- A bright ring is wanted round the touch window of a household robot. It fills the joint between window and panel, and it is what buyers notice in the listing picture.
- The window is 94.6 mm across and 2 mm thick. The panel round it is also 2 mm thick, with an opening of 104.9 mm. Both lie on the same floor, which is the datum.
- The floor is 2.4 mm thick. It has three through holes of 2.4 mm on a radius of 49.75 mm, 120 degrees apart. Nothing may stand out below it.
- The ring may rise up to 5 mm above the floor.
- Indoor use, wiped with a damp cloth; no load but a hand.
- 60,000 a year, at low cost.

The look calls for bright metal, but a metal ring would cost more than a plated moulding. ABS takes chrome well, so the ring is moulded and plated with 25 µm.

It is 95 mm inside and 104 mm outside. That leaves 0.2 mm to the window and 0.45 mm to the panel on each side. The rounded crest stands 3.8 mm above the floor, 1.8 mm proud of both neighbours, so it catches the light and hides small differences in their height.

Three 2.2 mm pegs centre the ring in the floor's holes. Plating brings them to 2.25 mm, which still enters freely. They end flush with the floor's underside. Glue holds the ring, so no clip shows. The gate is on the edge, below the panel's top face, where its mark is hidden.

The model, in build123d:

```python
"""Trim ring. The top of the floor that it lies on is z = 86, and the pegs point down."""

import math
from functools import cache
from build123d import *

WALL = 2.4
DRAFT = 0.6
TOP = 88
PANEL_Z = 86
RING_OUT = 52
RING_IN = 47.5
RING_RISE = 1.8


def polar(r, angle, centre=(0, 0)):
    return centre[0] + r * math.cos(math.radians(angle)), centre[1] + r * math.sin(math.radians(angle))


def lean(height, angle=DRAFT):
    return height * math.tan(math.radians(angle))


def path(*points):
    """A face from corner points; a pair of points is an arc through the first to the second."""
    ends = [p[1] if isinstance(p[0], tuple) else p for p in points]
    with BuildSketch() as s:
        with BuildLine():
            add([Edge.make_three_point_arc(start, *p) if isinstance(p[0], tuple) else Edge.make_line(start, p) for start, p in zip(ends[-1:] + ends, points)])
        make_face()
    return s.face() if s.face().normal_at().Z > 0 else -s.face()


def turned(*profile, at=(0, 0), start=0, end=360):
    """A profile of (radius, z) revolved about a vertical axis."""
    with BuildPart() as p:
        revolve(Plane.XZ * path(*profile), Axis.Z, end - start)
    return Pos(*at) * Rot(0, 0, start) * p.part


def post(at, d, z0, z1, angle=DRAFT):
    """Diameter d at z0, narrowing toward z1; a negative angle widens it."""
    return turned((0, z0), (d / 2, z0), (d / 2 - lean(abs(z1 - z0), angle), z1), (0, z1), at=at)


def pin(at, d, z0, z1):
    return post(at, d, z0, z1, 0)


RING_PEGS = [polar((RING_OUT + RING_IN) / 2, a) for a in (0, 120, 240)]


@cache
def make_trim_ring():
    with BuildPart() as p:
        add(turned((RING_IN, PANEL_Z), (RING_OUT, PANEL_Z), (RING_OUT - 0.05, TOP + 0.2), (((RING_IN + RING_OUT) / 2, TOP + RING_RISE), (RING_IN + 0.05, TOP + 0.2))))
        add([pin(at, 2.2, PANEL_Z - WALL, PANEL_Z + 1) for at in RING_PEGS])
    return p.part


result = make_trim_ring()
```
